Six cables leave a robot's forearm through a thin steel tube that turns with it. The tube's free end needs a support that stands still, and the cables must not touch a sharp edge there.

Measured from the mounting pad (x = 0) and the tube's axis (y = z = 0):
- Tube: 26 mm outside, 23 inside, ending at x = 32. It turns ±180° at up to 375°/s.
- Pad: 52 x 22 mm, centred at z = 42, with two M4 threads at y = ±15.
- A belt pulley, 56 mm across, turns round the tube from x = 10 to x = 24. The support must reach over it.
- Cables: a bundle 21 mm across, which bends away sideways right behind the tube.
- The support must come off from behind when the belt is changed. The cables are unplugged first, and their connector halves, up to 14 mm across, are drawn through it one by one.
- Dry, greased only by accident. 800 a year.

The support has to climb from the pad, pass over the pulley and come down round the tube. A mould for that hooked shape is hard to pay back at 800 a year, so I print it in PA12 powder and tumble it smooth. The nylon also runs dry on steel at this speed, under 0.1 m/s.

An 8 mm foot takes two M4 screws from behind. From it a 14 x 18 mm arm runs out at z = 33 and above, 5 mm clear of the pulley's rim. The ring starts at x = 26, 2 mm past the pulley.

The ring's bore is 26.5 mm, a quarter of a millimetre round the tube, with a short lead-in. The tube enters by 6 mm and stops 1 mm short of a step. Beyond the step the bore narrows to 23 mm, the same as the tube's inside. That alone doesn't hide the cut edge: the tube can sit 0.25 mm off centre, and its edge then stands that much proud on one side, against the cables. So I ask the tube's designer to round its inner edge to 0.5 mm before the tube goes in; its model doesn't have this rounding yet. On the other side the guide's step would stand proud of the tube by as much, so its edge has a 0.5 mm chamfer. The mouth is rounded to 5 mm where the cables turn away.

The part in build123d (millimetres):

```python
"""Tube guide. It reaches over the belt pulley and bears the free end of the cable tube. Its rounded mouth stands still, and carries on the tube's inside.
Here the mounting pad lies at x = 36 (BULKHEAD), and the tube's axis at y = 0, z = 50 (J4)."""

import math
from dataclasses import dataclass
from build123d import *

ELBOW_OFFSET = 50
FOREARM_LENGTH = 670
STOCK = 2  # machining stock on castings
LEAD = 0.5  # lead-in chamfer
PITCH = {3: 0.5, 4: 0.7, 5: 0.8, 6: 1, 8: 1.25, 10: 1.5, 12: 1.75, 16: 1.5}
CLEARANCE = {3: 3.4, 4: 4.5, 5: 5.5, 6: 6.6, 8: 9, 10: 11, 12: 13}
SUBTRACT = Mode.SUBTRACT
CENTRE = (0, 0)


def spot(side, place, level):
    k = "XYZ".index(side[1])
    return Vector(*place[:k], level, *place[k:])


def sign(side):
    return 1 if side[0] == "+" else -1


def facing(side, place=CENTRE, level=0):
    """A frame on that spot whose z points to that side."""
    return Location(Plane(spot(side, place, level), x_dir=spot(side, (1, 0), 0), z_dir=spot(side, CENTRE, sign(side))))


def polar(radius, angle, centre=CENTRE):
    return (centre[0] + radius * math.cos(math.radians(angle)), centre[1] + radius * math.sin(math.radians(angle)))


def corners(half_u, half_v, centre=CENTRE):
    return [(centre[0] + a * half_u, centre[1] + b * half_v) for a, b in ((-1, -1), (1, -1), (1, 1), (-1, 1))]


def rounded_box(u0, v0, u1, v1, radius):
    return [(u, v, radius) for u, v in corners((u1 - u0) / 2 - radius, (v1 - v0) / 2 - radius, ((u0 + u1) / 2, (v0 + v1) / 2))]


def band(circles, inset=0):
    """An outline is a band drawn anticlockwise round circles (u, v, radius); a negative radius is a hollow.
    Gives its arcs, set in by inset, as (centre, radius, first angle, sweep). Straight lines join them."""
    normals = []
    for (u0, v0, r0), (u1, v1, r1) in zip(circles, circles[1:] + circles[:1]):
        normals.append(math.degrees(math.atan2(v1 - v0, u1 - u0) - math.acos((r0 - r1) / math.hypot(u1 - u0, v1 - v0))))
    arcs = []
    for (u, v, r), before, after in zip(circles, normals[-1:] + normals[:-1], normals):
        sweep = (after - before) % 360 if r > 0 else -((before - after) % 360)
        radius, centre = r - inset, (u, v)
        if r > 0 and radius < 1:
            centre, radius = polar((radius - 1) / math.cos(math.radians(sweep / 2)), before + sweep / 2, centre), 1
        arcs.append((centre, radius, before, sweep))
    return arcs


def outline(side, level, circles, inset=0):
    arcs = [[spot(side, polar(r, first + sweep * k / 2, centre), level) for k in range(3)] for centre, r, first, sweep in band(circles, inset)]
    return Wire([edge for arc, after in zip(arcs, arcs[1:] + arcs[:1]) for edge in (Edge.make_three_point_arc(*arc), Edge.make_line(arc[2], after[0]))])


def prism(side, circles, start, end, inset=0):
    return Solid.extrude(Face(outline(side, start, circles, inset)), spot(side, CENTRE, end - start))


def turned(profile, side="+Z", place=CENTRE):
    """A body of revolution from (radius, level) corners."""
    wire = Wire.make_polygon([spot(side, (place[0] + r, place[1]), level) for r, level in profile])
    return Solid.revolve(Face(wire), 360, Axis(spot(side, place, 0), spot(side, CENTRE, 1)))


@dataclass(frozen=True)
class Skim:
    """A face, milled flat over a box of (u0, v0, u1, v1)."""
    name: str
    side: str
    level: float
    box: tuple
    stock: float = STOCK + 1

    def solids(self):
        u0, v0, u1, v1 = self.box
        return [prism(self.side, rounded_box(u0 - 9, v0 - 9, u1 + 9, v1 + 9, 1), self.level, self.level + sign(self.side) * 30)]


@dataclass(frozen=True)
class Pocket:
    """An outline sunk from top to floor; width, if given, is how far in from it there is metal."""
    name: str
    side: str
    circles: list
    top: float
    floor: float
    width: float = 0

    def solids(self):
        return [prism(self.side, self.circles, self.floor, self.top + sign(self.side) * 3)]


@dataclass(frozen=True)
class Bore:
    """A round seat from top to floor, with a lead-in; cored is the diameter that is open before it."""
    name: str
    side: str
    place: tuple
    d: float
    top: float
    floor: float
    cored: float = 0
    lead: float = LEAD

    def solids(self):
        way, r = sign(self.side), self.d / 2
        mouth = [(r, self.top - way * self.lead), (r + self.lead, self.top)] if self.lead else [(r, self.top)]
        return [turned([(0, self.floor), (r, self.floor), *mouth, (0, self.top)], self.side, self.place)]


@dataclass(frozen=True)
class Spigot:
    """A round outside, from top down to floor, with a lead-in."""
    name: str
    side: str
    place: tuple
    d: float
    top: float
    floor: float
    width: float = 16

    def solids(self):
        way, r = sign(self.side), self.d / 2
        return [turned([(r, self.floor), (r + self.width, self.floor), (r + self.width, self.top), (r - LEAD, self.top), (r, self.top - way * LEAD)], self.side, self.place)]


@dataclass(frozen=True)
class Holes:
    """Holes that start at level: "drill", "ream" or "tap" (d is then the thread). sink is a counterbore (diameter, height) above level."""
    name: str
    side: str
    places: list
    level: float
    kind: str
    d: float
    depth: float
    sink: tuple = ()
    runout: float = 1  # drilled beyond the reach of a reamer or a tap
    swing: float = 0  # degrees that a jig's holes are turned about the piece's y axis

    @property
    def drill(self):
        return {"tap": round((self.d - PITCH.get(self.d, 0)) / 0.05) * 0.05, "ream": self.d - 0.2, "drill": self.d}[self.kind]

    @property
    def drilled(self):
        return self.depth + {"tap": max(2.5 * PITCH.get(self.d, 0), self.runout), "ream": self.runout, "drill": 0}[self.kind]

    def solid(self):
        r, core = self.d / 2, self.drill / 2
        mouth = [(0, self.sink[1]), (self.sink[0] / 2, self.sink[1]), (self.sink[0] / 2, 0)] if self.sink else [(0, 0)]
        if not self.depth:
            return turned([*mouth, (0, 0)])
        step = [(core, -level) for level in sorted({self.depth, self.drilled}) if core < r]
        return turned([*mouth, (r, 0), (r, -self.depth), *step, (0, -self.drilled - core * math.tan(math.radians(20)))])

    def frames(self, lift=0):
        return [Rot(0, self.swing, 0) * facing(self.side, place, self.level + sign(self.side) * lift) for place in self.places]

    def solids(self):
        hole = self.solid()
        return [frame * hole for frame in self.frames()]

    def threads(self):
        return [{"male": False, "d": self.d, "pitch": PITCH[self.d], "from": list(f.position), "to": list((f * Pos(0, 0, -self.depth)).position)} for f in self.frames()]


def machine(cuts):
    """Takes the features from the piece that is being built: faces, then seats, then holes."""
    for kinds in ((Skim, Pocket, Spigot), Bore, Holes):
        if tools := [solid for cut in cuts if isinstance(cut, kinds) for solid in cut.solids()]:
            add(tools, mode=SUBTRACT)


NOSE = -118
BULKHEAD = 36
J4 = (0, ELBOW_OFFSET)
J4_BEARING_LEVEL = NOSE + 18
GUIDE_PAD, GUIDE_BOLTS = rounded_box(-26, 81, 26, 103, 8.5), [(-15, 92), (15, 92)]
NECK_BACK = FOREARM_LENGTH + J4_BEARING_LEVEL
J4_TUBE_D = 26
NECK_WEB = NECK_BACK - 11
J4_TUBE, J4_TUBE_START = (J4_TUBE_D, 1.5, 187), NECK_WEB - 8  # diameter, wall, length; its fixed end, measured from x = -FOREARM_LENGTH
GUIDE_FOOT, GUIDE_START, GUIDE_END, GUIDE_R, GUIDE_ARM = 8, 62, 75, 19, rounded_box(-7, 83, 7, 101, 3)
GUIDE_HOLES = Holes("Screw holes", "+X", GUIDE_BOLTS, BULKHEAD + GUIDE_FOOT, "drill", CLEARANCE[4], GUIDE_FOOT + 1)

d, wall, length = J4_TUBE
step = J4_TUBE_START - FOREARM_LENGTH + length + 1
with BuildPart() as guide:
    add(prism("+X", GUIDE_PAD, BULKHEAD, BULKHEAD + GUIDE_FOOT, 1))
    add(prism("+X", GUIDE_ARM, BULKHEAD, GUIDE_END))
    add(prism("+X", [(*J4, GUIDE_R), (0, GUIDE_BOLTS[0][1], 6)], GUIDE_START, GUIDE_END))
    # The tube can sit 0.25 off centre: its own inner edge has yet to be rounded to 0.5, and the step's edge is chamfered
    add(turned([(0, GUIDE_START), (d / 2 + 1, GUIDE_START), (d / 2 + 0.25, GUIDE_START + 0.75), (d / 2 + 0.25, step), (d / 2 - wall + LEAD, step), (d / 2 - wall, step + LEAD), (d / 2 - wall, GUIDE_END), (0, GUIDE_END)], "+X", J4), mode=SUBTRACT)
    fillet(guide.faces().sort_by(Axis.X)[-1].inner_wires()[0].edges(), 5)
    machine([GUIDE_HOLES])

result = guide.part
```
